- Closes the open side of a robot's elbow housing and carries the outlet of its air line.
- Datum: elbow axis on the housing's side face; x forward, z up.
- The face's outline wraps five corner arcs (x, z, radius): (0, 0, 111), (65, 158, 30), (−112, 158, 30), (−182, 82, 30), (−190, −74, 32). The opening's edge lies 18 mm inside it.
- Ten M5 threads, 9.5 mm inside the outline: one at the middle of each corner arc and of each straight.
- A motor's round end, 69 mm across, stands 8 mm out of the face at (−87, 0).
- Air fitting: M10 × 1, with an 18 mm barb pointing inward; the hose comes from the lower rear. 6 bar.
- Seal: 0.8 mm when squeezed.
- Chips, spatter and knocks. Yearly need: 400.

The motor's end and the air fitting both need depth behind the cover, so a flat plate won't do. A press tool for a pan of 333 by 299 mm is too dear for 400 a year, so it is sand cast in A356.

A 5 mm rim follows the housing's outline and is faced for the seal. Inside it the cover rises as a dome with 4 mm walls, 25 mm high. With the seal that leaves about 14 mm over the motor's end, and the fitting's barb stays clear of the housing's face. The dome starts 16.5 mm inside the edge, which leaves room for an 11 mm spot face under each screw head.

The air outlet is tapped straight into the dome at (−172, −50), at the lower rear where the hose arrives. A 20 mm spot face seats it. About 3.5 mm of thread is left, which is enough for a small fitting tightened with care.

The model, in build123d:

```python
"""Elbow cover. The origin is on the elbow axis, in the cover's sealing face; x runs forward, y down (the brief's z, turned round) and z out of the housing."""

import math
from functools import cache
from typing import NamedTuple
from build123d import *

STOCK = 3  # on cast faces that are machined
PITCH = {3: 0.5, 4: 0.7, 5: 0.8, 6: 1, 8: 1.25, 10: 1.5, 12: 1.75, 16: 2}
TAP_DRILL = {3: 2.5, 4: 3.3, 5: 4.2, 6: 5, 8: 6.8, 10: 8.5, 12: 10.2, 16: 14}
CLEARANCE = {3: 3.4, 4: 4.5, 5: 5.5, 6: 6.6, 8: 9, 10: 11, 12: 13.5, 16: 18}
POINT = 0.3  # a drill's point, in diameters
HOOD_WALL = 4
HOOD_RIM = 5
ELBOW_FRONT = 95
ELBOW_TOP = 188


def polar(r, angle, centre=(0, 0)):
    return (centre[0] + r * math.cos(math.radians(angle)), centre[1] + r * math.sin(math.radians(angle)))


def level(z):
    return Plane.XY.offset(z)


def flipped(plane):
    """The same plane seen from behind: sketch x stays, sketch y turns round."""
    return Plane(plane.origin, x_dir=plane.x_dir, z_dir=-plane.z_dir)


def behind(points):
    """Points or an outline's circles, for the flipped plane."""
    return [(p[0], -p[1], *p[2:]) for p in points[::-1]]


def shifted(plane, x, y=0, z=0):
    return Plane(plane.from_local_coords((x, y, z)), x_dir=plane.x_dir, z_dir=plane.z_dir)


def tangents(circles, inset=0):
    """For a line drawn anticlockwise round circles (x, y, r), each circle with the angles at which it is met and left. A negative r is a hollow corner."""
    circles = [(x, y, r - inset) for x, y, r in circles]
    leave = [math.degrees(math.atan2(b[1] - a[1], b[0] - a[0]) - math.acos((a[2] - b[2]) / math.dist(a[:2], b[:2]))) for a, b in zip(circles, circles[1:] + circles[:1])]
    return [(c, met, met + ((left - met) % 360 if c[2] > 0 else -((met - left) % 360))) for c, met, left in zip(circles, leave[-1:] + leave[:-1], leave)]


def outline(circles, inset=0):
    """The face inside that line."""
    if len(circles) == 1:
        return Face(Wire.make_circle(circles[0][2] - inset, Plane(circles[0][:2])))
    arcs = [[polar(c[2], angle, c) for angle in (met, (met + left) / 2, left)] for c, met, left in tangents(circles, inset)]
    return Face(Wire([edge for a, b in zip(arcs, arcs[1:] + arcs[:1]) for edge in (Edge.make_three_point_arc(*a), Edge.make_line(a[2], b[0]))]))


def prism(plane, circles, start, end, inset=0):
    return Solid.extrude(plane.offset(start) * outline(circles, inset), plane.z_dir * (end - start))


def drafted(plane, circles, *levels):
    """The solid through one outline at several (height, inset) over a plane."""
    return Solid.make_loft([(plane.offset(height) * outline(circles, inset)).outer_wire() for height, inset in levels], ruled=True)


def turned(profile, plane=Plane.XY):
    """The solid of revolution of (r, z) points about the plane's normal."""
    return plane * Solid.revolve(Face(Wire.make_polygon([(r, 0, z) for r, z in profile])), 360, Axis.Z)


def rim(shape, axis, end=-1):
    """The outer edges of the face at one end of a shape."""
    return shape.faces().sort_by(axis)[end].outer_wire().edges()


class Holes(NamedTuple):
    plane: Plane
    at: list
    d: float
    depth: float
    kind: str = "drill"  # or "tap", "ream"
    through: bool = True
    sunk: tuple = None  # a counterbore's diameter and depth
    fine: float = None  # the pitch of a fine thread

    @property
    def pitch(self):
        return self.fine or PITCH[self.d]

    @property
    def drill(self):
        return (self.d - self.fine if self.fine else TAP_DRILL[self.d]) if self.kind == "tap" else round(round(self.d, 1) - (0.2 if self.d < 13 else 0.25), 2) if self.kind == "ream" else self.d

    @property
    def drilled(self):
        """How deep the drill's full diameter goes."""
        return self.depth + (0 if self.through or self.kind == "drill" else 3 * self.pitch if self.kind == "tap" else 1)

    def solids(self):
        top = [(0, 4), (self.sunk[0] / 2, 4), (self.sunk[0] / 2, -self.sunk[1]), (self.d / 2, -self.sunk[1])] if self.sunk else [(0, 0.2), (self.d / 2, 0.2)]
        below = [(self.drill / 2, -self.depth), (self.drill / 2, -self.drilled)] if self.drilled > self.depth else []
        end = [(self.d / 2, -self.depth - 1), (0, -self.depth - 1)] if self.through else [(self.d / 2, -self.depth), *below, (0, -self.drilled - POINT * self.drill)]
        return [turned(top + end, shifted(self.plane, *p)) for p in self.at]

    def seats(self, lift=0):
        """Where the heads of screws lie, lift above the face."""
        return [shifted(self.plane, *p, lift - (self.sunk[1] if self.sunk else 0)).location for p in self.at]

    def threads(self):
        return [{"male": False, "d": self.d, "pitch": self.pitch, "from": list(self.plane.from_local_coords((*p, 0))), "to": list(self.plane.from_local_coords((*p, -self.depth)))} for p in self.at]


def tapped(plane, at, d, depth, through=False, sunk=None, fine=None):
    return Holes(plane, at, d, depth, "tap", through, sunk, fine)


def cleared(plane, at, screw, depth, sunk=None):
    return Holes(plane, at, CLEARANCE[screw], depth, sunk=sunk)


class Facing(NamedTuple):
    """A flat that is milled inside an outline, from high above its plane."""
    plane: Plane
    circles: list
    high: float = 12

    def solids(self):
        return [prism(self.plane, self.circles, 0, self.high)]


def blend(shape, r):
    """Adds to the part that is being built, with a fillet where the two meet."""
    add(shape)
    fillet(edges(Select.NEW), r)


def machine(*features):
    """Cuts the features from the part that is being built."""
    for feature in features:
        add(feature.solids(), mode=Mode.SUBTRACT)


ELBOW_OUTLINE = [(0, 0, 111), (ELBOW_FRONT - 30, ELBOW_TOP - 30, 30), (-112, ELBOW_TOP - 30, 30), (-182, 82, 30), (-190, -74, 32)]
ELBOW_RIM = tangents(ELBOW_OUTLINE, 9.5)
ELBOW_SCREWS = behind([p for (c, met, left), (d, next_met, _) in zip(ELBOW_RIM, ELBOW_RIM[1:] + ELBOW_RIM[:1]) for p in (polar(c[2], (met + left) / 2, c), tuple((a + b) / 2 for a, b in zip(polar(c[2], left, c), polar(d[2], next_met, d))))])
ELBOW_COVER_DEPTH, AIR_OUTLET_AT = 25, (-172, 50)


def elbow_dome(wall):
    """The elbow cover's dome, or with a wall the room in it."""
    dome = drafted(Plane.XY, behind(ELBOW_OUTLINE), (-STOCK - 1 if wall else 1, 16.5 + wall), (ELBOW_COVER_DEPTH - wall, 18.5 + wall))
    return dome.fillet(8 - wall, rim(dome, Axis.Z))


@cache
def elbow_cover_casting():
    with BuildPart() as cover:
        add(drafted(Plane.XY, behind(ELBOW_OUTLINE), (-STOCK, 1), (HOOD_RIM, 1.4)))
        blend(elbow_dome(0), 2)
        add(elbow_dome(HOOD_WALL), mode=Mode.SUBTRACT)
    return cover.part


ELBOW_COVER_FACE = Facing(flipped(Plane.XY), ELBOW_OUTLINE)
ELBOW_COVER_HOLES = cleared(level(HOOD_RIM), ELBOW_SCREWS, 5, HOOD_RIM, (11, 1))
AIR_OUTLET_THREAD = tapped(level(ELBOW_COVER_DEPTH), [AIR_OUTLET_AT], 10, HOOD_WALL, True, (20, 0.5), 1)

with BuildPart() as cover:
    add(elbow_cover_casting())
    machine(ELBOW_COVER_FACE, ELBOW_COVER_HOLES, AIR_OUTLET_THREAD)

result = cover.part
```
